- What it does: ties a cam lock to the frame of a plastic-skinned locker door, so that the 3 mm skin carries neither pull nor twist.
- Datum: the lock's axis, at the skin's inner face.
- Lock barrel: 19 mm thread with two flats 16 mm apart, facing up and down. Its nut is 22 mm across flats.
- Door rib: aluminium, 8 mm thick, square to the skin. Its near face is 21 mm from the axis, on the side away from the latch. It has M5 threads 24 mm behind the datum, 14 mm above and below the axis.
- Pull: 150 N on the lock's cam, 17 mm from the axis toward the latch.
- Twist: 20 N m from pliers on the knob.
- Rain may reach it.
- 200 pieces a year.

Skin and rib meet at a right angle, so a length of bright steel angle already has the shape. I take 40 x 40 x 4 in S355, sawn 44 mm long. One leg lies behind the skin under the lock's nut, the other against the rib.

The barrel's hole is milled 19.3 mm round with flats 16.2 mm apart, so the steel and not the plastic stops the barrel from turning. A 20 N m twist becomes about 0.7 kN at the two screws, which sit 28 mm apart in 6 mm holes.

The pull acts 34 mm from the inner face of the rib's leg. That bends the other leg with 5.1 N m, or 43 MPa over its 44 x 4 mm section. The hole's centre is 21 mm from the heel, which leaves about 4 mm between the nut's corners and the upright leg. The edges are tumbled, and the piece is zinc plated against damp.

CAD program (CadQuery, mm):

```python
"""Lock angle. It lies under the lock's nut, holds the barrel by its flats, and leads the latch's load into the door's rib.

The origin is the heel, halfway along the piece, where the rib's face meets the skin's inner face. x runs toward the latch, with the lock's axis at x = 21; y runs inward from the skin, and z is upright.
"""

import math

import cadquery as cq

SIDES = (1, -1)  # above and below the lock's axis
RIB_T = 8
LOCK_IN = 37
LOCK_RIB_IN = 62
LOCK_ANGLE, LOCK_ANGLE_T, LOCK_ANGLE_L, LOCK_ANGLE_HOLES = 40, 4, 44, [(24, s * 14) for s in SIDES]
LOCK_HOLE = (19.3, 16.2, 2.2)  # for the 19 x 16 barrel of a cam lock: diameter, flats, corners

LOCK_SEAT = LOCK_RIB_IN - RIB_T / 2 - LOCK_IN


def barrel(length):
    d, flats, r = LOCK_HOLE
    v = flats / 2
    u = math.sqrt((d / 2) ** 2 - v**2)
    return (
        cq.Workplane("XZ", origin=(LOCK_SEAT, 0, 0))
        .moveTo(-u, -v)
        .lineTo(u, -v)
        .threePointArc((d / 2, 0), (u, v))
        .lineTo(-u, v)
        .threePointArc((-d / 2, 0), (-u, -v))
        .close()
        .extrude(-length)
        .edges("|Y")
        .fillet(r)
    )


size, t = LOCK_ANGLE, LOCK_ANGLE_T
angle = (
    cq.Workplane("XY")
    .polyline([(0, 0), (size, 0), (size, t), (t, t), (t, size), (0, size)])
    .close()
    .extrude(LOCK_ANGLE_L / 2, both=True)
)
angle = angle.cut(barrel(t))
angle = angle.cut(cq.Workplane("YZ").pushPoints(LOCK_ANGLE_HOLES).circle(6 / 2).extrude(t))

result = angle
```
